Wanted: a cap that closes the outer side of a mower's drive wheel, hides its screw and keeps grass out. Zero is the wheel's axis and its outer face; depths run inward.

The wheel offers a round seat of 192 mm diameter. From 3 mm depth it widens, to 193.8 mm at 3.5 mm. Eight ribs inside it end 7.2 mm deep, from 89 mm radius outward. Three notches in the rim, 6 mm wide and 2 mm deep, let a screwdriver in. In the middle, the wheel screw's head (9.5 mm across) reaches up to 7.1 mm below the face, on a 20 mm washer.

The cap turns with the wheel at 33 rpm, brushes along hedges and kerbs, and lies in sun and rain for years. It must stay on by itself, yet come off whenever the wheel is serviced. It is also the most visible thing on the mower's side. 40,000 a year.

The cap needs colour that lasts in the sun and enough spring to snap in and out, so it is moulded in ASA with a 2.2 mm wall.

Its rim is 191.2 mm across, 0.4 mm clear of the seat all round. A bead at 96.6 mm radius catches 0.6 mm behind the seat's edge. Pushing it past costs 0.6 / 96 = 0.6% strain, which ASA takes many times. The rim lands on the eight ribs, so a knock can't drive the cap inward. The mould parts at the bead's crest, so no slide is needed.

With a plain rim the cap couldn't be prised off: a screwdriver in a notch stops 2 mm deep beside a wall that runs down to 3.1 mm, and finds no edge to lift. So the rim has three gaps, 7 mm wide and 120° apart, from its inner end up to 0.8 mm below the wheel's face. At a notch they leave 2 - 0.8 = 1.2 mm open above its floor, and a 1 mm blade held aslant gets under the cap's face. The gaps open inward, so the mould still needs no slide.

Nothing keys the cap to the wheel, and its bead has 96.9 - 96.6 = 0.3 mm of play all round, so for service it is turned by hand until the broad end of the tongue on its face points at a notch. One gap lies there, and the other two then meet their notches too. Away from the notches the seat covers the gaps and keeps grass out. But the loose cap creeps as the wheel rolls, by up to 0.3 / 96.6 x 360° = 1.1° a turn, so the gaps pass the notches now and then. Over 7 + 6 = 13 mm of every 201 mm, or 6% of the time, up to three slits of 6 x 1.2 mm can let a few clippings in. They are brushed out when the wheel is serviced.

A flat disc this wide would look bare. A C-shaped dish, 7 mm deep with 45 fine radial ribs, breaks it up. The raised tongue left between its ends covers the middle and stays more than 7 mm clear of the screw. A shallow groove frames a panel on it.

The model, in build123d:

```python
"""Wheel cover."""

import math
from functools import cache
from build123d import *

CUT = Mode.SUBTRACT
DRAFT = 1


def lean(height, angle=DRAFT):
    return abs(height) * math.tan(math.radians(angle))


def outline(points, radius=0):
    """A flat polygon; radius rounds all its corners, or each by its own."""
    face = Face(Wire.make_polygon([(x, y, 0) for x, y in points]))
    for point, r in zip(points, radius if isinstance(radius, (list, tuple)) else [radius] * len(points)):
        if r:
            face = face.fillet_2d(r, [face.vertices().sort_by_distance((*point, 0))[0]])
    return face if face.normal_at().Z > 0 else -face


def grown(face, amount):
    return Face(face.outer_wire().offset_2d(amount)) if abs(amount) > 1e-6 else face


def prism(face, z0, z1, draft=DRAFT, plane=Plane.XY):
    """The outline at z0, carried to z1; it narrows on the way by the draft."""
    if not draft:
        return Solid.extrude(plane * Pos(0, 0, z0) * face, plane.z_dir * (z1 - z0))
    ends = ((z0, face), (z1, grown(face, -lean(z1 - z0, draft))))
    return Solid.make_loft([(plane * Pos(0, 0, z) * f).outer_wire() for z, f in ends], ruled=True)


def section(points, radius=0):
    """A half section (radius, height) to revolve about Z."""
    return Plane.XZ * outline(points, radius)


def spun(points, radius=0):
    return Solid.revolve(section(points, radius), 360, Axis.Z)


SEAT_R, BEAD, BEAD_DEEP, LIP_DEEP = 96, 0.9, 3, 7.2
DISH_R, DISH_FLOOR_R, DISH_Z, TONGUE_Z, CAP_WALL, DISH_RIB_PITCH = 76.5, 63.5, -4.5, 2.5, 2.2, 6
TONGUE = [(-80, 48.5), (29, 26)]
PANEL_GROOVE = [(-77, 25.5), (-38, 24), (11.5, 15)]
GAP_WIDE, GAP_Z, GAPS = 7, -0.8, (60, 180, 300)  # gaps in the rim let a screwdriver under the face; the tongue's broad end points at the second


def dish(wall=0.0):
    """The C-shaped hollow of the wheel cover, round the tongue."""
    (x0, y0), (x1, y1) = TONGUE
    slope = (DISH_R - DISH_FLOOR_R) / (TONGUE_Z - DISH_Z)
    bowl = spun([(0, DISH_Z - wall), (DISH_FLOOR_R + wall / 4, DISH_Z - wall), (DISH_R + slope + wall * (slope + 0.25), TONGUE_Z + 1), (0, TONGUE_Z + 1)])
    tongue = grown(outline([(x0 - 20, -y0 - 4), (x1, -y1), (x1, y1), (x0 - 20, y0 + 4)], [4, 15, 15, 4]), -1.2 * wall - lean(2, 32))
    return bowl - prism(tongue, TONGUE_Z + 2, DISH_Z - 4, -32)


@cache
def make_wheel_cover():
    edge, under = SEAT_R - 0.4, TONGUE_Z - CAP_WALL
    (x0, y0), (x1, y1), (x2, y2) = PANEL_GROOVE
    groove = outline([(x0, -y0), (x1, -y1), (x2, -y2), (x2, y2), (x1, y1), (x0, y0), (x0 - 1.5, 0)], [7, 200, 6, 6, 200, 7, 100])
    with BuildPart() as cover:
        revolve(section([(0, TONGUE_Z), (DISH_R + 3, TONGUE_Z), (edge, 0.4), (edge, -BEAD_DEEP - 0.1), (SEAT_R + BEAD - 0.3, -BEAD_DEEP - 0.55), (edge - 0.2, -LIP_DEEP), (0, -LIP_DEEP)]), Axis.Z)
        add(spun([(0, under), (DISH_R + 3, under), (edge - 2.1, 0.6 - CAP_WALL), (edge - 1.8, -LIP_DEEP - 1), (0, -LIP_DEEP - 1)], [0, 0, CAP_WALL / 2, 0, 0]) - dish(CAP_WALL), mode=CUT)
        fin = Solid.make_loft([Wire.make_polygon([(r, -w, DISH_Z - 0.2), (r, w, DISH_Z - 0.2), (r, w / 2, DISH_Z + h), (r, -w / 2, DISH_Z + h)]) for r, w, h in ((26, 1, 2.2), (DISH_FLOOR_R - 2, 0.5, 0.3))], ruled=True)
        add(dish() - [Rot(0, 0, a) * fin for a in range(-132, 133, DISH_RIB_PITCH)], mode=CUT)
        add(prism(groove, TONGUE_Z + 0.5, TONGUE_Z - 0.9, 10) - prism(grown(groove, -2), TONGUE_Z + 0.6, TONGUE_Z - 1, -10), mode=CUT)
        x0, x1, half = edge - 4, edge + 2, GAP_WIDE / 2
        gap = prism(outline([(x0, -half), (x1, -half), (x1, half), (x0, half)]), -LIP_DEEP - 1, GAP_Z)
        add([Rot(0, 0, a) * gap for a in GAPS], mode=CUT)
    return cover.part


result = make_wheel_cover()
```
